Needed: 80,000 a year of an angled connector for a children's construction robot. Two join the arms to the hands; two hang beside the body as skirts.

Measure from the line where the two outer faces meet.

1. The outer faces enclose 120 degrees.
2. In the arm, a flat yoke lies on the first outer face, held by two M4 screws 26 mm from the corner and 8 mm each side of the centreline.
3. A flat hand plate lies on the second outer face, with four M4 screws at 10 and 26 mm, again 8 mm each side. Their nuts, 7 mm across flats, sit inside the angle.
4. As a skirt it uses two screws at 26 mm, again 8 mm each side. Here the body's flat plate lies on the inner face of the leg, and its edge is 22 mm from the corner.
5. The arm's servo bends it with up to 0.15 N m about an axis parallel to the corner.
6. Pupils reuse it elsewhere on an 8 mm grid of M4 holes, either way round.

One piece serves both places if its legs are alike, so each is 30 mm long and 24 mm wide with the same nine 4.2 mm holes: rows at 10, 18 and 26 mm, three across at 8 mm pitch.

The angle is constant along the part, which suits an extrusion in 6063-T6. I saw it into 24 mm lengths, drill each leg square to its face and mill its two free corners round. No bending means no spring-back in the 120 degrees.

The legs are 3 mm thick. Through a row of three holes 11.4 mm of width remains, and 150 N mm / 16 mm³, with the broken edges taken off, gives 9 MPa, so handling governs rather than the servo.

A round bulb inside the corner holds a 3.3 mm port, the tapping size for M4, which can be tapped for an extra fixing. It reaches 4.9 mm along each leg; a nut at 10 mm begins at about 6.0 mm, so it still seats flat. Leg corners have a 2 mm radius for small hands. Saw and drill leave the edges of legs and holes sharp, with burrs that can cut a pupil, so I tumble the pieces after milling until all these edges are broken by about 0.3 mm. The program draws the break as a chamfer.

CAD program (CadQuery, mm):

```python
"""Bent bracket."""

from math import cos, radians, sin
import cadquery as cq

GRID = 8
STRIP = 3 * GRID
HOLE = 4.2
CORNER = 2
EDGE_BREAK = 0.3  # by tumbling
ROWS = (-GRID, 0, GRID)
BENT_T, BENT_LEG, BENT_ANGLE = 3, 30, 120
BENT_HOLES = (10, 18, 26)
BENT_PORT_AT, BENT_PORT_D, BENT_BULB_D = 3.6, 3.3, 6.2


def polar(r, angle):
    return r * cos(radians(angle)), r * sin(radians(angle))


def bent_section():
    half = BENT_ANGLE / 2
    end, inward = cq.Vector(*polar(BENT_LEG, BENT_ANGLE)), cq.Vector(*polar(BENT_T, BENT_ANGLE - 90))
    strip = (
        cq.Workplane("XY", origin=(0, 0, -STRIP / 2))
        .polyline([(0, 0), (BENT_LEG, 0), (BENT_LEG, BENT_T), polar(BENT_T / sin(radians(half)), half), end + inward, end])
        .close()
        .extrude(STRIP)
        .edges(cq.selectors.NearestToPointSelector((0, 0, 0)))
        .fillet(2)
    )
    x, y = polar(BENT_PORT_AT, half)
    port_plane = cq.Plane(origin=(x, y, -STRIP / 2), xDir=(-x, -y, 0), normal=(0, 0, 1))
    bulb = cq.Workplane(port_plane).circle(BENT_BULB_D / 2).extrude(STRIP)
    port = cq.Workplane(port_plane).circle(BENT_PORT_D / 2).extrude(STRIP)  # screw port along the bend
    return strip.union(bulb).cut(port)


BENT_PATTERN = [(a, z) for a in BENT_HOLES for z in ROWS]
SECOND_LEG = cq.Plane(
    origin=(0, 0, 0), xDir=(*polar(1, BENT_ANGLE), 0), normal=(*polar(1, BENT_ANGLE + 90), 0)
)  # z points out of its outer face


def make_bent_bracket():
    bracket = bent_section()
    # the far corners of both legs: the only edges as long as the strip is thick
    bracket = bracket.edges().filter(lambda e: abs(e.Length() - BENT_T) < 1e-4).fillet(CORNER)
    for face in ("XZ", SECOND_LEG):
        holes = cq.Workplane(face).pushPoints(BENT_PATTERN).circle(HOLE / 2).extrude(-(BENT_T + 1))
        bracket = bracket.cut(holes)
    return bracket.edges("%CIRCLE").chamfer(EDGE_BREAK)  # it runs on from the round corners along the straight edges


result = make_bent_bracket()
```
